Design the hub that joins a rubber tyre to a gear motor's shaft on a classroom robot car. From the tyre's middle plane, outward positive, the 3 mm D shaft (2.5 mm over the flat) ends at +5.8 mm and the gearbox's bush ends at −3.5 mm. The gearbox itself is 12 by 10 mm, centred on the shaft, with its face at −4.2 mm. The tyre has an inner groove 36.2 mm across and 10 mm wide, between lips of 30 mm bore. The motor stalls at 27 N mm, the wheel turns at up to 217 rpm, and a hand on the car can load each wheel with 25 N. A teacher must be able to pull the wheel off without tools, at about 90 N. The yearly need is 40,000.

Torque, grip and removal by hand all meet in the bore. The hub is moulded in ABS, which gives a little under a press fit. The bore is 3.16 mm, loose on the shaft, and three crush ribs 4.5 mm long bite 0.05 mm and press the shaft against the flat. The flat carries the torque; the ribs only hold the wheel on. The 90 N pull-off is an estimate to be tested.

The bore's floor stops on the shaft's end, so every wheel sits at the same depth, and a 1.6 mm vent lets the air out. The boss runs from −3 to +7 mm and clears the bush by 0.5 mm.

The rim is 37.4 mm across and 10 mm wide, so it stretches the tyre by 0.6 mm on the radius and sits between its lips. Walls are 1.4 mm. Six windows leave 3 mm spokes. Twelve teeth on the inner side suit a speed sensor, which this car doesn't have.

The model, in FreeCAD:

```python
"""Wheel hub. Axis z, outward; origin in the tyre's middle plane."""

import math
import FreeCAD as App
import Part
from FreeCAD import Vector

RIB_DRAFT = 0.6  # degrees, the least on the rim, boss and teeth
RIB_SLOPE = math.tan(math.radians(RIB_DRAFT))
TRACK = 99
RIM_D, RIM_W, HUB_WALL = 37.4, 10, 1.4  # the rim lies inside the tyre
HUB_BOSS_D, HUB_BOSS_IN, HUB_BOSS_OUT, HUB_VENT = 6.4, 3, 7, 1.6
HUB_TEETH, TOOTH_R0, TOOTH_R1, TOOTH_ANGLE, TOOTH_TIP = 12, 12.8, 14.7, 19, 8.4
SPOKES, SPOKE_W, WINDOW_R0, WINDOW_R1 = 6, 3, 5, 11.6
HUB_PLAY, HUB_RIBS, HUB_RIB_R, HUB_RIB_L, HUB_GRIP = 0.16, (-160, -90, -20), 0.3, 4.5, 0.05  # crush ribs in the D bore and their bite; a hand pulls the wheel off
MOTOR_FACE_Y = 45.3
SHAFT_D = 3
SHAFT_FLAT = 2.5
SHAFT_L = 10


def polar(radius, degrees):
    return radius * math.cos(math.radians(degrees)), radius * math.sin(math.radians(degrees))


def sector(r0, r1, count, gap, radius, z, inset=0):
    """Wire round one of count ring pieces, centred on +x, with parallel-sided gaps between them and rounded corners."""
    side = 180 / count
    upper = []
    for centre_r, turn in ((r1 - radius, 0), (r0 + radius, 180)):
        angle = side - math.degrees(math.asin((gap / 2 + radius) / centre_r))
        x, y = polar(centre_r, angle)
        for a in (angle + turn, (angle + turn + side + 90) / 2, side + 90):
            dx, dy = polar(radius - inset, a)
            upper.append(Vector(x + dx, y + dy, z))
    a1, a2, a3, b1, b2, b3 = upper
    c1, c2, c3, d1, d2, d3 = [Vector(p.x, -p.y, p.z) for p in upper]
    curves = [
        Part.Arc(a1, a2, a3),
        Part.LineSegment(a3, b3),
        Part.Arc(b3, b2, b1),
        Part.Arc(b1, Vector(r0 + inset, 0, z), d1),
        Part.Arc(d1, d2, d3),
        Part.LineSegment(d3, c3),
        Part.Arc(c3, c2, c1),
        Part.Arc(c1, Vector(r1 - inset, 0, z), a1),
    ]
    return Part.Wire([c.toShape() for c in curves])


def ring(shape, count):
    """Copies of shape about z, midway between the gaps."""
    return [shape.rotated(Vector(0, 0, 0), Vector(0, 0, 1), (i + 0.5) * 360 / count) for i in range(count)]


r, half, web, boss = RIM_D / 2, RIM_W / 2, RIM_W / 2 - HUB_WALL, HUB_BOSS_D / 2
lean = RIM_W * RIB_SLOPE

section = [(0, -HUB_BOSS_IN), (boss - lean, -HUB_BOSS_IN), (boss, web), (r - HUB_WALL - lean, web), (r - HUB_WALL, -half), (r, -half), (r - lean, half),
           (boss + 0.5, half), (boss, HUB_BOSS_OUT), (0, HUB_BOSS_OUT)]
profile = Part.makePolygon([Vector(x, 0, z) for x, z in section + section[:1]])
hub = Part.Face(profile).revolve(Vector(0, 0, 0), Vector(0, 0, 1), 360)
rim_edge = [e for e in hub.Edges if isinstance(e.Curve, Part.Circle) and abs(e.Curve.Radius - (r - lean)) < 1e-4]
hub = hub.makeFillet(0.8, rim_edge)

tooth_gap = math.radians(360 / HUB_TEETH - TOOTH_ANGLE) * TOOTH_R1
tooth = Part.makeLoft([
    sector(TOOTH_R0, TOOTH_R1, HUB_TEETH, tooth_gap, 0.5, web),
    sector(TOOTH_R0, TOOTH_R1, HUB_TEETH, tooth_gap, 0.5, -TOOTH_TIP, (web + TOOTH_TIP) * RIB_SLOPE),
], True, True)
hub = hub.fuse(ring(tooth, HUB_TEETH)).removeSplitter()

window = Part.Face(sector(WINDOW_R0, WINDOW_R1, SPOKES, SPOKE_W, 0.8, half)).extrude(Vector(0, 0, -HUB_WALL))
hub = hub.cut(ring(window, SPOKES))

floor = MOTOR_FACE_Y + SHAFT_L - TRACK / 2  # the bore's floor stops on the shaft's end
bore = Part.makeCylinder((SHAFT_D + HUB_PLAY) / 2, SHAFT_L, Vector(0, 0, floor - SHAFT_L))
flat = Part.makeBox(SHAFT_D, SHAFT_D, SHAFT_L, Vector(-SHAFT_D / 2, SHAFT_FLAT - SHAFT_D / 2, floor - SHAFT_L))
hub = hub.cut(bore.cut(flat))  # the flat carries the torque

ribs = [Part.makeCylinder(HUB_RIB_R, HUB_RIB_L, Vector(*polar(SHAFT_D / 2 - HUB_GRIP + HUB_RIB_R, angle), floor - HUB_RIB_L)) for angle in HUB_RIBS]
hub = hub.fuse(ribs).removeSplitter()

vent = Part.makeCylinder(HUB_VENT / 2, HUB_BOSS_IN + HUB_BOSS_OUT + 1, Vector(0, 0, -HUB_BOSS_IN))
hub = hub.cut(vent)
lead_in = Part.makeCone(SHAFT_D / 2 + 0.4, SHAFT_FLAT - SHAFT_D / 2 - 0.2, 1.1, Vector(0, 0, -HUB_BOSS_IN))
hub = hub.cut(lead_in)

result = hub.removeSplitter()
Part.show(result)
```
